Cables pass through a robot motor's hollow shaft inside a fixed tube. At one end something must hold that tube still and keep gear grease away from the cables. Distances run from a shoulder in the cast housing, plus toward the motor.

1. Housing: 22 mm bore from 0 to +3; behind the shoulder, a 19 mm bore back to -3.5.
2. Tube: 11 mm outside, 10 mm inside, its end at -1.5. It runs toward the motor inside the shaft's 12 mm bore and must not touch it. Its far end, at +57.7, is centred by an 11.1 mm bush in the motor's cap.
3. Shaft: 14 mm outside, its tip at +1.7, turning at up to 5,100 rpm.
4. A bought seal, 14 x 18 x 3, runs on that tip.
5. The gear's cam turns from +5.3 onward.
6. Cables twist as they leave the tube and must meet no sharp edge.
7. 200 robots a year, one each.

The tube has only 0.5 mm of room all round inside the shaft, so its seat must run true with the housing bore. I turn the collar from 6061-T6 bar and cut the outside and both inner seats in one chucking.

The body is 22.03 mm across, a light press in the 22 mm bore, and stands against the shoulder. It reaches to +4.5, which leaves 0.8 mm to the cam.

The seal sits in an 18 mm recess with 2 mm of wall round it. The recess floor is at +1.3, so the shaft's tip runs 0.4 mm clear. Behind it an 11.02 mm seat, 2.8 mm long, takes the tube with adhesive.

At the rear a 1 mm lip closes down to 10 mm, level with the tube's bore. It hides the tube's cut edge, and its own edge has a 0.7 mm chamfer for the cables. This tail is 17 mm across, free in the 19 mm bore.

The model, in build123d:

```python
"""Guide collar. The housing's shoulder lies at z = 34.5, and z runs toward the motor."""

from build123d import *

PRESS = 0.03
RING_BOND = 0.02
DRILL_POINT, REAM_STOCK, REAM_STOP = 0.18, 0.2, 0.6  # a 140 degree point, in diameters; what a reamer takes, and how far the drill goes past it


def chamfered(profile):
    """A lathe profile of corners (d, z) or (d, z, chamfer), as points (r, z)."""
    corners, points = [Vector(p[0] / 2, p[1]) for p in profile], []
    for k, p in enumerate(profile):
        beside = (corners[k - 1], corners[(k + 1) % len(profile)])
        points += [corners[k] + (q - corners[k]).normalized() * p[2] for q in beside] if len(p) > 2 else [corners[k]]
    return [(p.X, p.Y) for p in points]


def turned(profile, place=Location()):
    section = Face(Wire.make_polygon([(r, 0, z) for r, z in chamfered(profile)]))
    return Solid.revolve(section, 360, Axis.Z).moved(place)


def cut(*shapes):
    add(list(shapes), mode=Mode.SUBTRACT)


def drill_size(h):
    return round(h.d - REAM_STOCK, 1) if h.ream else h.d


def drill(holes):
    """Cuts holes into the piece that is being built; each place is a mouth and points out of the metal."""
    tools = []
    for h in holes:
        mouth = h.sink or h.tap or h.d
        side = [(0, 0.6), (mouth, 0.6)]
        side += [(mouth, 0), (h.d, (h.d - mouth) / 2)] if h.sink else []
        if h.tap:
            side += [(h.tap, -h.thread - 0.3), (0, -h.thread - 0.3)] if h.through else [(h.tap, -h.thread), (h.d, -h.thread)]
        if not h.through:
            d, depth = drill_size(h), h.depth + REAM_STOP * h.ream
            side += [(h.d, -h.depth), (d, -h.depth)] * h.ream + [(d, -depth), (0, -depth - (0 if h.flat else DRILL_POINT * d))]
        elif not h.tap:
            side += [(h.d, -h.depth - 0.3), (0, -h.depth - 0.3)]
        tools.append(turned(side, h.at))
    cut(*tools)


SEAL_WIDTH = 3
GUIDE_D = 11
GUIDE_BORE = 10
COLLAR_D, COLLAR_TAIL_D, COLLAR_BACK, COLLAR_SHOULDER, COLLAR_FRONT, COLLAR_SEAL_D, GUIDE_MOUTH = 22, 17, 32, 34.5, 39, 18, 33


def guide_collar_profile():
    """It holds the roll shaft's seal and the guide tube, and its chamfered lip covers the tube's edge."""
    outer, floor, seat_d = COLLAR_D + PRESS, COLLAR_FRONT - SEAL_WIDTH - 0.2, GUIDE_D + RING_BOND
    return [(GUIDE_BORE, COLLAR_BACK, 0.7), (COLLAR_TAIL_D, COLLAR_BACK, 0.3), (COLLAR_TAIL_D, COLLAR_SHOULDER), (outer, COLLAR_SHOULDER, 0.3), (outer, COLLAR_FRONT, 0.3),
            (COLLAR_SEAL_D, COLLAR_FRONT, 0.3), (COLLAR_SEAL_D, floor), (seat_d, floor, 0.3), (seat_d, GUIDE_MOUTH), (GUIDE_BORE, GUIDE_MOUTH)]


profile = guide_collar_profile()
holes = ()

with BuildPart() as piece:
    with BuildSketch(Plane.XZ):
        with BuildLine():
            Polyline(chamfered(profile), close=True)
        make_face()
    revolve(axis=Axis.Z)
    if holes:
        drill(holes)

result = piece.part
```
